This piece carries a wheel at the foot of a small dog's wheelchair and sets the cart's height by sliding in a hollow leg. The leg's flat-sided bore measures 18.4 × 9.4 mm, and a 5 mm sprung button locks the two through the outward flat. Measured from the button's axis, the leg's mouth lies 21 to 84 mm below, the leg is free for 28 mm above, and the 6 mm axle bolt crosses 100 mm below. A bush on that bolt has an 8.4 mm spigot, which enters from outside and must stand on the inside of the far wall. A plug closes the lower end with a shank 7 mm long. At worst the ground pushes up with 111 N, 31 mm outboard of the axle hole. It works in rain and road salt, and 20,000 are needed a year.

The piece is a straight tube with three holes, so it is extruded in 6061-T6, sawn, drilled in a jig and anodised against salt. Its 18 × 9 mm outside leaves 0.4 mm of play in the leg, and the flat sides stop it turning.

The button hole is 5.2 mm. At the axle, the outer wall has an 8.5 mm hole for the spigot and the inner wall only 6.2 mm, so the spigot lands on the far wall and the bolt can't crush the tube.

The axle holes are the weakest section. There 111 N × 31 mm = 3.4 Nm acts on about 67 mm³, which gives 51 MPa with 1.5 mm walls, far below yield.

The tube runs 26 mm above the button, which keeps 47 mm in the leg at full height. It ends 12 mm below the axle, so the plug's shank clears the spigot by 0.8 mm.

The part in CadQuery (millimetres):

```python
"""Strut."""

import cadquery as cq

INNER_H, INNER_W = 18, 9
INNER_WALL = 1.5
STRUT_L = 138
BUTTON_TO_AXLE, AXLE_TO_END = 100, 12
BUTTON_HOLE = 5.2
SPACER_D = 8.5
SPACER_BORE = 6.2


def inner_tube(end, length, holes):
    """Along x up to end; holes are (x, which flat, diameter)."""
    tube = (
        cq.Workplane("YZ", origin=(end, 0, 0))
        .slot2D(INNER_H, INNER_W)
        .slot2D(INNER_H - 2 * INNER_WALL, INNER_W - 2 * INNER_WALL)
        .extrude(-length)
    )
    for x, flat, d in holes:
        tube = tube.cut(
            cq.Workplane("XY", origin=(x, 0, 0)).circle(d / 2).extrude(flat * INNER_W / 2)
        )
    return tube


STRUT = (BUTTON_TO_AXLE + AXLE_TO_END, STRUT_L, [(0, 1, BUTTON_HOLE), (BUTTON_TO_AXLE, 1, SPACER_D), (BUTTON_TO_AXLE, -1, SPACER_BORE)])

result = inner_tube(*STRUT)
```
